A lifting fixture carries a plastic control box on its sloping middle rib. Design the back that closes the box and holds it on the rib. Two hundred a year.

Datum: the box's centre, y up the slope.
- The box's open side is 100 mm wide from y = 60 to −13 and tapers to 54 mm at y = −60, corners R5. Its four M4 inserts are at (±42.5, 52.5) and (±21, −52.5).
- The rib's edge, 12.7 mm wide steel, runs along x = 0 behind the full height.
- A circuit board stands inside on four M3 pillars with 6 mm studs, at (±26, −2) and (±26, 42).
- Cables enter from behind: glands M12 × 1.5 at (±26, −28), a socket M16 × 1.5 at (37, 22). There is no room inside for their nuts.

The fixture gets dropped and bumped against machines, and the emergency stop is in this box. Dusty halls.

The back is what keeps the emergency stop on the fixture when it is dropped, so it is steel and is welded to the rib along its centreline. S355 plate is laser-cut to the box's own outline, so no edge sticks out to catch.

The thickness comes from the threads. With no room for nuts, glands and socket screw straight into the plate. At 6.35 mm they get four turns of 1.5 mm pitch, and the 6 mm studs of the M3 pillars are held over their full length without showing behind. A 3 mm sheet would give the glands two turns.

The box is screwed on from behind through four 4.5 mm holes, which leave some play for the plastic's scatter. The gland holes lie 26 mm from the centreline, so a spanner clears the rib. The edges are tumbled before the threads are cut.

The weld pulls the plate slightly out of flat, and a rim that lay bare on it would let dust in to the board and the emergency stop. So a 2 mm bead of silicone-free polyurethane sealant goes round the rim, outside the four screws, before the box is screwed on; the screws' heads close their own holes. Silicone won't do: its vapour fouls switch contacts, and the emergency stop's are shut in with it. Whoever opens the box has to cut the bead and lay a new one.

The part in CadQuery (millimetres):

```python
"""Box plate."""

import cadquery as cq

T6 = 6.35
CLEAR = {3: 3.4, 4: 4.5, 5: 5.5, 6: 6.6, 8: 9, 10: 11, 12: 13.5, 16: 17.5, 20: 22}
BOARD_INSET = 4
BOX = (100, 120, 44)
BOX_BREAK = -13
BOX_CHIN = 54
BOX_SPOTS = [(s * x, y) for x, y in ((21, -52.5), (42.5, 52.5)) for s in (-1, 1)]
HANDLE_BOARD, HANDLE_BOARD_Y = (60, 52), 20


def corners(w, h, at=(0, 0)):
    return [(at[0] + i * w / 2, at[1] + j * h / 2) for i, j in ((-1, -1), (1, -1), (1, 1), (-1, 1))]


HANDLE_BOARD_SPOTS = corners(HANDLE_BOARD[0] - 2 * BOARD_INSET, HANDLE_BOARD[1] - 2 * BOARD_INSET, (0, HANDLE_BOARD_Y))
BOX_GLANDS = [(-26, -28), (26, -28)]
CELL_SOCKET_AT = (37, 22)


def box_outline():
    """Square above the break, tapering to the chin below it."""
    side = [(BOX_CHIN / 2, -BOX[1] / 2), (BOX[0] / 2, BOX_BREAK), (BOX[0] / 2, BOX[1] / 2)]
    points = side + [(-x, y) for x, y in side[::-1]]
    return cq.Sketch().polygon(points + points[:1]).vertices().fillet(5)


plate = (
    cq.Workplane("XY")
    .placeSketch(box_outline())
    .extrude(T6)  # the box's rim is bedded on the upper face in sealant
    .faces(">Z")
    .workplane(origin=(0, 0, T6))
    .pushPoints(BOX_SPOTS)
    .hole(CLEAR[4])
    .pushPoints(HANDLE_BOARD_SPOTS)
    .hole(3)
    .pushPoints(BOX_GLANDS)
    .hole(12)
    .pushPoints([CELL_SOCKET_AT])
    .hole(16)
)

result = plate
```
